Our coater weighs its film on a quartz crystal, and users change that crystal often. This part holds the crystal on the sensor's head and lets the vapour reach it.

The head is of 304 stainless steel. It ends in a flat face, z=0, and has an outside thread M24 x 0.75 running back from it. The crystal is Ø14, 0.2 mm thick at its rim and 0.3 in the middle. It lies with its flat side outward, 1 mm beyond the head's face. A Ø12 contact presses it outward with 0.5 N near its rim.

Vapour must strike a Ø8 spot in the crystal's middle, arriving up to 30° off the axis, and the rim must stay clean. It has to come off by hand, in vacuum service, and stand scouring. Two to a machine, 60 a year.

A screwed cap lets the user change a crystal without touching the rest of the head. It is turned from Nitronic 60 (UNS S21800) and polished, so coating can be scoured off. The head's thread is 304, and the two run clean and dry: a cap of 304 too would be prone to gall, and opened this often it might seize and no longer come off by hand. Nitronic 60 is a stainless that resists galling against 304. It costs more and is slower to turn, which weighs little at 60 caps a year.

The crystal drops into a seat Ø14.2 and 1 mm deep, which keeps it central. It rests on a ledge 3 mm wide round the Ø8 window, and the ledge shades its rim. Thread and seat are cut in one chucking, so the crystal sits square to the head.

At the window the metal is only 0.3 mm thick. Vapour coming in at 30° then loses just 0.3 x tan 30° = 0.17 mm of the spot to shadow. From there a wide cone opens to Ø19 at the front, so the thicker metal outside it casts no shadow.

The skirt reaches 4 mm up the head, with 2.7 mm of thread, over three turns. That is plenty against 0.5 N. The outside is Ø27, large enough to grip with fingers.

The part in CadQuery (millimetres):

```python
"""Sensor cap, of Nitronic 60 against galling. Floor on z = 0, with a 14.2 crystal seat behind the window."""

import cadquery as cq

RELIEF = 1.3  # width of the thread's relief
QUARTZ_D = 24
QUARTZ_CAP_D = 27
QUARTZ_CAP_H = 6
CRYSTAL_D = 14
CRYSTAL_WINDOW = 8
CAP_SKIRT = 4
CAP_DISH = 19

face = CAP_SKIRT - QUARTZ_CAP_H

# (diameter, z)
profile = [
    (CAP_DISH, face),
    (QUARTZ_CAP_D - 1.5, face),
    (QUARTZ_CAP_D, face + 0.75),
    (QUARTZ_CAP_D, CAP_SKIRT),
    (QUARTZ_D, CAP_SKIRT),
    (QUARTZ_D, RELIEF),
    (QUARTZ_D + 0.3, RELIEF),
    (QUARTZ_D + 0.3, 0),
    (CRYSTAL_D + 0.2, 0),
    (CRYSTAL_D + 0.2, -1),
    (CRYSTAL_WINDOW, -1),
    (CRYSTAL_WINDOW, -1.3),
]

cap = (
    cq.Workplane("XZ")
    .polyline([(d / 2, z) for d, z in profile])
    .close()
    .revolve(360, (0, 0, 0), (0, 1, 0))
)

result = cap
```
